The toothed pulleys of a crawler's tracks are open on their inner side, so that their grooves can be cut. Once that is done, something must close this side and keep the belt from wandering off.

- Seat: a spigot 6.52 mm in diameter and 0.8 mm long, against the end of a 9.68 mm drum.
- Belt: its back runs at 5.47 mm radius. Above it a wide rubber tread overhangs both sides, from 6.2 mm radius outward, and must not be rubbed.
- The track's box stands 0.5 mm beyond the spigot's end.
- The belt only touches it lightly, with a few newtons at most, but the edge must not cut the belt or the rubber.
- It stays on for the pulley's life. 120 a year.

The diameter has a narrow window: above the belt's back at 10.9 mm, below the tread at 12.4 mm. I choose 12 mm. That guides the belt over its whole thickness with 0.5 mm to spare, and leaves 0.2 mm under the rubber.

The flange is 0.8 mm thick, level with the spigot's end, so the 0.5 mm to the box stays free. A 6.5 mm reamed bore gives 0.02 mm of interference on the spigot, and the belt's light touch cannot push the ring off. No screw or glue is needed, and there would be no room for a head.

It is turned from 6061 bar. Drilling, reaming and parting off make it. Both outer edges have 0.2 mm chamfers, for the belt's sake, and make the ring the same either way round.

The part in FreeCAD (millimetres):

```python
"""Pulley flange."""

import FreeCAD as App
import Part
from FreeCAD import Vector

EDGE = 0.2
FLANGE_D = 12
FLANGE_T = 0.8
PULLEY_SPIGOT = 6.5
outer = FLANGE_D
bore = PULLEY_SPIGOT
length = FLANGE_T
outer_edge = EDGE

part = Part.makeCylinder(outer / 2, length)
part = part.cut(Part.makeCylinder(bore / 2, length + 2, Vector(0, 0, -1)))
rims = [e for e in part.Edges if isinstance(e.Curve, Part.Circle) and abs(2 * e.Curve.Radius - outer) < 1e-6]
part = part.makeChamfer(outer_edge, rims)

result = part
Part.show(result)
```
